Visitors see a spider's egg-shaped abdomen; you are designing its left half, which meets the right half on the vertical middle plane.

Datum: the centre of the largest cross-section, with the long axis through it. Inside is a frame of three steel hoops round that axis. Their outer radii are 211 mm at the datum and 181.5 mm both 120 mm ahead and 148 mm behind. The shell is held only by these and by its other half.

At the front, a flexible sleeve of 220 mm diameter enters. Its axis starts at the hinge, 256 mm ahead of the datum and 102 mm below the long axis, and rises toward the rear at 27° to it.

The abdomen nods 25 times a minute, so keep it light. Hands may push on the tail with 100 N. The whole egg may be up to 650 mm long and 520 mm across. We build 20 figures a year.

Light, soft to the touch and 20 a year: that points to foam. Carving this half would turn a 64 litre block into an 8.5 litre shell, so it is poured in a mould.

The hoops settle the inside. The hollow has a radius of 210 mm at the largest section and about 180.6 mm at the other two hoops, so each hoop presses about 1 mm into the foam and has a full line of glue. A 25 mm wall makes the egg 470 mm across.

The outline is two half-ellipses that meet at the largest section, 260 mm long toward the front and 315 mm toward the tail. The half is widest at the seam and narrows from there, so it lifts off the core and out of the mould. The 25 mm seam face is also the glue face to the other half.

A 220 mm round cut on the sleeve's slanted axis gives the sleeve its seat.

The model, in CadQuery:

```python
"""Left abdomen shell. The origin is the datum; X points to the front along the long axis, Y up, and this half lies toward -Z."""

import cadquery as cq

WAIST_PIVOT = (-45, 1155)
MID_Z, SKIN = WAIST_PIVOT[1], 25  # height of the hinge; thickness of the foam
WAIST_SEAT = 110
WAIST_TILT = 10
ABDOMEN_AT, ABDOMEN_TILT, ABDOMEN_FRONT, ABDOMEN_REAR, ABDOMEN_R = (-320, 0, 1178), 17, 260, 315, 235

ABDOMEN = cq.Location(ABDOMEN_AT, (0, 1, 0), -ABDOMEN_TILT) * cq.Location((0, 0, 0), (1, 0, 0), 90)
NECK = cq.Location((WAIST_PIVOT[0], 0, MID_Z), (0, 1, 0), WAIST_TILT) * cq.Location(
    (0, 0, 0), (0, 0, 1), 180
)  # X points from the pivot into the abdomen


def abdomen_form(wall=0):
    """The left half of the egg, or its hollow."""
    return (
        cq.Workplane("XY")
        .moveTo(ABDOMEN_FRONT - wall, 0)
        .ellipseArc(ABDOMEN_FRONT - wall, ABDOMEN_R - wall, 0, 90)
        .ellipseArc(ABDOMEN_REAR - wall, ABDOMEN_R - wall, 90, 180)
        .close()
        .revolve(180, (0, 0, 0), (-1, 0, 0))
    )


def waist_seat():
    """The flexible sleeve is glued into this opening."""
    neck = ABDOMEN.inverse * NECK
    seat = cq.Workplane("YZ").circle(WAIST_SEAT).extrude(WAIST_SEAT)
    return cq.Workplane(obj=seat.val().moved(neck))


result = abdomen_form().cut(abdomen_form(SKIN)).cut(waist_seat())
```
